A crane's boom ends in a pair of these plates, between which a hanger swings on a 35 mm pin; 300 are needed a year. From the pin's axis, with y across and z up, the 82 x 100 mm boom tube starts with its end's centre at (-38, 75) and leans 28 degrees from upright toward -y for at least 130 mm. The plates lie on its two 100 mm wide sides, 82 mm apart, and the hanger's eye is 80 mm wide. One plate of each pair also carries a hose bracket on its outer face, 78 mm wide and 10 mm thick, centred at y = -25 with its underside at z = 160. The pin's 8 mm flag is held by an M8 x 16 bolt at (-11, 41). The hanging load is 5.4 kN; allow three times that for jerks.

With jerks the pair carries 16 kN, which presses only 8,000 / (35 x 12) = 19 MPa on each bore. Strength doesn't set the thickness, then. At 12 mm the flag's bolt, which reaches 8 mm into the plate, has a full M8 thread without a nut on the hanger's side, and the plate stays stiff when the load swings sideways.

It is a laser-cut plate of S355, which welds easily to the boom. The outline is drawn taut round three circles: 46 mm radius at the pin, then 30 mm at (-25, 185) and 25 mm at (-135, 165). That covers the leaning tube on both sides with room for its welds, and gives the bracket nearly its whole width to stand on. The same plate serves both sides. The laser cuts the bore undersize, since it can't hold the fit of the f7 pin, and the bore is then finished to 35 H7. It has a small lead-in on one face.

The model, in CadQuery:

```python
"""Tip cheek, lying flat: x and y here are the brief's y and z, from the pin's axis, and the thickness runs along z."""

import math
import cadquery as cq


def polar(r, angle, about=(0, 0)):
    return (about[0] + r * math.cos(math.radians(angle)), about[1] + r * math.sin(math.radians(angle)))


def bearing(a, b):
    return math.degrees(math.atan2(b[1] - a[1], b[0] - a[0]))


LEAD = 0.5  # lead-in of bores
BIG_PIN = 35
FLAG_REACH = 42
FLAG_SCREW = 8
TIP_T = 12
TIP_FLAG = 105
TIP_CHEEK = [(0, 0, 46), (-25, 185, 30), (-135, 165, 25)]


def belt(circles):
    """The outline drawn taut round circles (x, y, r), anticlockwise; r < 0 is a hollow, r = 0 a corner."""
    spans = []
    for a, b in zip(circles, circles[1:] + circles[:1]):
        out = bearing(a, b) - math.degrees(math.acos((a[2] - b[2]) / math.dist(a[:2], b[:2])))
        spans.append((out, polar(a[2], out, a), polar(b[2], out, b)))
    outline = cq.Workplane("XY").moveTo(*spans[-1][2])
    for c, (before, _, _), (after, end, to) in zip(circles, spans[-1:] + spans, spans):
        if c[2]:
            wrap = (after - before) % 360 if c[2] > 0 else -((before - after) % 360)
            outline = outline.threePointArc(polar(c[2], before + wrap / 2, c), end)
        outline = outline.lineTo(*to)
    return outline.close()


TIP_FLAG_SCREW = polar(FLAG_REACH, TIP_FLAG)

cheek = (
    belt(TIP_CHEEK)
    .extrude(TIP_T)
    .faces(">Z")
    .workplane(origin=(0, 0, 0))
    .hole(BIG_PIN)
    .faces(">Z")
    .edges(cq.selectors.RadiusNthSelector(0))
    .chamfer(LEAD)
    .faces(">Z")
    .workplane(origin=(0, 0, 0))
    .pushPoints([TIP_FLAG_SCREW])
    .hole(FLAG_SCREW)
)

result = cheek
```
